Cables of a drilling robot pass from the clean electronics space into the dusty drilling bay through two windows in an aluminium wall. Each window is 112 mm wide and 44 mm high; the wall is 1.9 mm thick. A slit rubber mat, 3 mm thick, lies over the window on the dusty side and grips the cables.

Your part holds the mat flat against the wall all round, and must come off when a cable is added. Cables with their plugs are laid in before it goes on, so it must leave the whole window open. The mat's outline and the M4 threads in the wall will follow your design.

Above the window, the underside of a cover is 17 mm away. The only loads are the rubber's push and a tug on a cable. We build 120 a year.

Rubber seals only where it is pressed, so this is a closed flat frame: 5052 sheet, 3.04 mm thick, laser-cut and anodised.

- The opening repeats the window, 112 by 44 mm, and hides none of it.
- The border is 13 mm wide all round, which makes 138 by 70 mm outside. It stays 4 mm below the cover above.
- There are six 4.5 mm holes: four at the corners, 125 by 57 mm apart, and one midway along each long side. They are in the middle of the border, so a 7.6 mm screw head bears fully on metal and the rubber is held on both sides of each screw.
- With only the four corner screws, adding a cable would be a little quicker, but the long sides are too weak to seal between them. To squeeze the rubber by 0.3 mm takes about 5 N per mm of border (rubber of 4 MPa), and over 125 mm that would bow a side by about 1.6 mm, even with its ends held rigid; so its middle would hardly press. Six screws, 62.5 mm apart along the long sides, cut the bow to 0.1 mm. The wall needs six M4 threads to match, and the mat six holes.
- It is symmetrical, so the same piece fits both windows, either way round.

The model, in CadQuery:

```python
"""Bulkhead frame, drawn in place on the right-hand window: x runs across the wall and z up.
The wall's dusty face is y = 343, and the drilling bay lies toward -y."""

import cadquery as cq

T3 = 3.04
CLEAR = {3: 3.4, 4: 4.5, 5: 5.5, 6: 6.6, 8: 9, 10: 11}
FORMER_Y = 343

FORMER_ENTRY = ((124, 236), (672, 716))  # x and z, on each side of the dust bulkhead
SEAL_T = 3
SEAL_LAP = 13

u, v = FORMER_ENTRY
width, height = u[1] - u[0], v[1] - v[0]
plane = cq.Plane.named("XZ", origin=(sum(u) / 2, FORMER_Y - SEAL_T, sum(v) / 2))

window = cq.Workplane(plane).rect(width, height).extrude(T3).edges("|Y").fillet(6)
screws = (
    cq.Workplane(plane)
    .rarray((width + SEAL_LAP) / 2, height + SEAL_LAP, 3, 2)  # the middle screws keep the long sides from bowing
    .circle(CLEAR[4] / 2)
    .extrude(T3)
)
frame = (
    cq.Workplane(plane)
    .rect(width + 2 * SEAL_LAP, height + 2 * SEAL_LAP)
    .extrude(T3)
    .edges("|Y")
    .fillet(4)
    .cut(window)
    .cut(screws)
)

result = frame
```
